This is the middle ring of a wire-driven robot's drive housing. The axis is z, the wires lie in z = 0, and angles run from x.

- **Cups** cover it beyond z = ±7: outer radius 21, inner 19.2, with a flat at 41°, 17.5 outside and 15.7 inside. M2 screws: z = 10.6 at 185° and 265°; z = −10.6 at 275° and 355°.
- **Winches:** 15 mm round, at (7.8, 0) and (−7.8, 0). Their motor faces are at z = 9.4 and −9.4, and each reaches 12.5 inward. Gearboxes, 10 in x by 12 in y, point outward.
- **Wire eyelets:** 45°, 135°, 225°, 315°; shank 2.9 × 2.5, flange seat at radius 15. A 10 × 5 wire fitting may come down on each.
- **Set-screw keys:** 0° at z = 3.65; 180° at z = −3.65.
- **Leads:** a 10.5 × 3.4 plug passes through on the +y side.

Each wire pulls up to 7.1 N. Ten a year.

The two winches face opposite ways, so their sockets overhang whichever way the ring stands. Sintered PA12 needs no supports, and ten a year would not pay for a mould.

Each socket is 15.4 mm in diameter, with 0.2 mm a side for glue, and ends on a 2 mm ledge at the motor's face. The ledge's opening, 10.6 × 12.6 mm, sets the gearbox's angle. The sockets are open toward the middle, where the other winch passes.

Each winch enters its socket from the inside, gearbox first, and the gearbox is 15.6 mm across its corners (√(10² + 12²)), so each corner would foul a plain 15.4 mm bore by 0.1 mm. The ledge's 10.6 × 12.6 mm opening is therefore carried on inward through socket, ring and far spigot; if it stopped at the ring's end, the gearbox at +x would clear the flat inside that spigot by only 0.1 mm. At the opening's corners this leaves 1.3 mm behind the eyelet recesses and 1.5 mm of the spigot's flat wall.

Spigots of radius 19 run out to z = ±14 and fit the cups with 0.2 mm a side. Their flat sets the cups' angle, and 3 mm holes take threaded inserts.

The eyelets sit in recesses with floors of 14 × 9 mm and sides flared 35°, so the wire fitting can come in. A wall of 2.5 mm remains behind each floor for the shank.

A duct of 11.5 × 4.4 mm, with 1.2 mm walls, passes the plug and keeps the leads off the drums. The key holes are 3 mm.

The part in build123d (millimetres):

```python
"""Carrier. The housing's middle ring: a spigot for each cup, a socket for each winch, and four recessed eyelet seats."""

import math
from build123d import *

MODULE_R = 21
CUP_WALL = 1.8
CUP_FIT = 0.2  # a side, on the spigots
LEAD_IN = 0.5
FLAT_ANGLE = 41
FLAT = 17.5  # axis to the housing's flat
RING_END = 7
SPIGOT_END = 14
ROOM_R = 16  # inside the spigots
ROOM_FLAT = 13.7
CUP_SCREW_ANGLES = (185, 265)
CUP_SCREW_Z = 10.6
CUP_SCREW_SEAT = 20.6
INSERT_D = 3  # M2 heat-set inserts
DUCT_Y = 11.5  # takes the front motor's leads past the drums
DUCT = (11.5, 4.4)  # their plug passes through it
DUCT_WALL = 1.2
KEY_HOLE_D = 3  # for the set screws' key, through the carrier and the drum's guard
SOCKET_FROM = 5  # each winch is bonded in a socket, against a ledge
SOCKET_EDGE = 2.5  # off the axis: the other winch passes beside it
SOCKET_FIT = 0.2  # a side, for the glue
LEDGE_T = 2
LEDGE_FIT = 0.3  # a side, round the gearbox, which clocks the winch
EYELET_ANGLES = (225, 315, 45, 135)
EYELET_SEAT = 15
RECESS, RECESS_FLARE = (14, 9), 35  # its floor, round the housing and along it
EYELET_HOLE_D = 3.2  # leaves a glue line even if it prints small
EYELET_L = 2.5
MOTOR_W, MOTOR_H = 12, 10
MOTOR_SHAFT_D, MOTOR_SHAFT_FLAT, MOTOR_SHAFT_L = 3, 2.5, 10
MOTOR_X = 7.8
DRUM_HUB_L = 3.5
DRUM_GROOVE_W = 1.5
DRUM_RIB = 0.8
DRUM_BORE_L = 6  # blind: the drum stops on the shaft's tip, 0.9 clear of the motor screws' heads
DRUM_GROOVES = (DRUM_HUB_L + DRUM_GROOVE_W / 2, DRUM_HUB_L + DRUM_RIB + 1.5 * DRUM_GROOVE_W)
DRUM_MID = sum(DRUM_GROOVES) / 2
DRUM_LIFT = MOTOR_SHAFT_L - DRUM_BORE_L  # motor's face to drum
SET_SCREW_L = 5
SET_SCREW_Z = DRUM_HUB_L / 2
GUARD_D = 15
ON_BASE = (Align.CENTER, Align.CENTER, Align.MIN)
UNDER = (Align.CENTER, Align.CENTER, Align.MAX)


def polar(radius, angle, z=0):
    return Vector(radius * math.cos(math.radians(angle)), radius * math.sin(math.radians(angle)), z)


def radial(radius, angle, z=0):
    """A place on the housing, with its z pointing outward."""
    return Plane(polar(radius, angle, z), x_dir=(0, 0, 1), z_dir=polar(1, angle)).location


ENDS = (Location(), Rot(0, 180, 0))
MOTOR_Z = DRUM_MID + DRUM_LIFT
LEDGE_END = MOTOR_Z + LEDGE_T
MOTORS = [end * Plane((MOTOR_X, 0, MOTOR_Z), x_dir=(0, 1, 0), z_dir=(0, 0, -1)).location for end in ENDS]
DRUMS = [motor * Pos(0, 0, DRUM_LIFT) for motor in MOTORS]
SET_SCREW = Pos(0, MOTOR_SHAFT_FLAT - MOTOR_SHAFT_D / 2 + SET_SCREW_L, SET_SCREW_Z) * Rot(-90, 0, 0)
EYELETS = [radial(EYELET_SEAT, angle) for angle in EYELET_ANGLES]
CUP_SCREWS = [[end * radial(CUP_SCREW_SEAT, angle, CUP_SCREW_Z) for angle in CUP_SCREW_ANGLES] for end in ENDS]


def flatted(radius, flat):
    """The housing's section: a circle with one flat, which also clocks the cups on the carrier."""
    with BuildSketch() as section:
        Circle(radius)
        with Locations(Rot(0, 0, FLAT_ANGLE) * Pos(flat + radius, 0)):
            Rectangle(2 * radius, 2 * radius, mode=Mode.SUBTRACT)
    return section.sketch


spigot = CUP_WALL + CUP_FIT
with BuildPart() as carrier:
    extrude(flatted(MODULE_R - spigot, FLAT - spigot), SPIGOT_END, both=True)
    chamfer(carrier.faces().filter_by(Plane.XY).edges(), LEAD_IN)
    extrude(flatted(MODULE_R, FLAT), RING_END, both=True)
    Cylinder(EYELET_SEAT - EYELET_L, 2 * RING_END, mode=Mode.SUBTRACT)
    for way in (1, -1):
        with BuildSketch(Plane.XY.offset(way * RING_END)):
            add(flatted(ROOM_R, ROOM_FLAT))
        extrude(amount=way * SPIGOT_END, mode=Mode.SUBTRACT)
        with BuildSketch(Plane.XY.offset(way * SOCKET_FROM)):
            add(flatted(ROOM_R + 1, ROOM_FLAT + 1))
            with Locations((way * (SOCKET_EDGE - MODULE_R), 0)):
                Rectangle(2 * MODULE_R, 2 * MODULE_R, mode=Mode.SUBTRACT)
        extrude(amount=way * (LEDGE_END - SOCKET_FROM))
    with BuildSketch():
        with Locations((0, DUCT_Y + DUCT_WALL)):
            RectangleRounded(DUCT[0] + 2 * DUCT_WALL, DUCT[1] + 4 * DUCT_WALL, 2 * DUCT_WALL)
        add(flatted(ROOM_R + 1, ROOM_FLAT + 1), mode=Mode.INTERSECT)
    extrude(amount=LEDGE_END, both=True)
    with BuildSketch():
        with Locations((0, DUCT_Y)):
            RectangleRounded(*DUCT, 1)
    extrude(amount=SPIGOT_END, both=True, mode=Mode.SUBTRACT)
    with Locations(*MOTORS):
        Cylinder(GUARD_D / 2 + SOCKET_FIT, 2 * SPIGOT_END, align=ON_BASE, mode=Mode.SUBTRACT)
        Box(MOTOR_W + 2 * LEDGE_FIT, MOTOR_H + 2 * LEDGE_FIT, 4 * SPIGOT_END, mode=Mode.SUBTRACT)  # right through: the gearbox goes in first, and its corners are wider than the socket
    with BuildSketch():
        with PolarLocations(EYELET_SEAT, len(EYELET_ANGLES), EYELET_ANGLES[0]):
            depth = MODULE_R - EYELET_SEAT
            flare = depth * math.tan(math.radians(RECESS_FLARE))
            Polygon((0, -RECESS[0] / 2), (depth, -RECESS[0] / 2 - flare), (depth, RECESS[0] / 2 + flare), (0, RECESS[0] / 2), align=None)
    extrude(amount=RECESS[1] / 2, both=True, mode=Mode.SUBTRACT)
    with Locations(*EYELETS):
        Cylinder(EYELET_HOLE_D / 2, EYELET_L + 1, align=UNDER, mode=Mode.SUBTRACT)
    with Locations(*CUP_SCREWS[0], *CUP_SCREWS[1]):
        Cylinder(INSERT_D / 2, MODULE_R - ROOM_R, align=UNDER, mode=Mode.SUBTRACT)
    with Locations(*[drum * SET_SCREW for drum in DRUMS]):
        Cylinder(KEY_HOLE_D / 2, MODULE_R, align=ON_BASE, mode=Mode.SUBTRACT)

result = carrier.part
```
